The front panel of a handheld measuring instrument covers the display and frames three keys. Origin: case centre, +y towards the display end, mm.

- It lies flush in the moulded top cover, whose wall is 2.4 thick; at least 1 must remain beneath.
- The cover is flat over a width of 46. Its front edge is an arc of radius 120 with its apex at y = 79.
- Beneath the panel, a white-edged display 32 x 50 centred on (0, 38.5) must stay visible. The rest is to look black.
- Keys pass through or beside it and move freely: a round one, 14.5 in diameter, at (0, -21.5), and two upright ovals, 6 x 14, at (±12.5, -9.5).
- Further keys begin at y = -32.7.
- It is wiped with oily hands and cloths. 2,000 a year.

A clear panel with black print on its back gives both the window and the black surround in one piece, and fingers can't rub the print. Acrylic sheet does this, and a laser cuts the outline without a tool. So the part is flat and 1.2 mm thick throughout, half the cover's wall.

It is 44 mm wide, which keeps it 1 mm inside the flat of the cover on each side. The front edge is an arc of 115.5 mm radius, running parallel to the case's edge at 4.5 mm.

Towards the keys the sides taper in, and the panel ends on the centre line of the round key, which bites a half circle out of the edge. Each key has 0.25 mm of clearance all round. The narrowest strip, between an oval opening and the tapered edge, is still 1.9 mm. The outline's corners are rounded to 3 mm.

The model, in OpenSCAD:

```openscad
// Fascia.

$fn = 96;

LENGTH = 158;
FRONT_R = 120;
FASCIA_W = 44;
FASCIA_T = 1.2;
FASCIA_MARGIN = 4.5;
FASCIA_KNEE = -11;
FASCIA_TAIL = 24;
START_D = 14.5;
START_Y = -21.5;
OVAL_W = 6;
OVAL_L = 14;
OVAL_X = 12.5;
OVAL_Y = -9.5;
KEY_GAP = 0.25;

module round_key(more) {
    circle(d = START_D + 2 * more);
}

module oval_key(more) {
    hull()
        for (y = [-1, 1])
            translate([0, y * (OVAL_L - OVAL_W) / 2])
                circle(d = OVAL_W + 2 * more);
}

module key_openings() {
    translate([0, START_Y])
        round_key(KEY_GAP);
    for (x = [OVAL_X, -OVAL_X])
        translate([x, OVAL_Y])
            oval_key(KEY_GAP);
}

module fascia_outline() {
    half = FASCIA_W / 2;
    apex = LENGTH / 2 - FASCIA_MARGIN;
    radius = FRONT_R - FASCIA_MARGIN;
    offset(r = 3) offset(delta = -3)
        intersection() {
            translate([0, apex - radius])
                circle(r = radius, $fn = 720);
            polygon([
                [-half, LENGTH / 2],
                [-half, FASCIA_KNEE],
                [-FASCIA_TAIL / 2, START_Y],
                [FASCIA_TAIL / 2, START_Y],
                [half, FASCIA_KNEE],
                [half, LENGTH / 2]
            ]);
        }
}

module fascia() {
    linear_extrude(height = FASCIA_T)
        difference() {
            fascia_outline();
            key_openings();
        }
}

fascia();
```
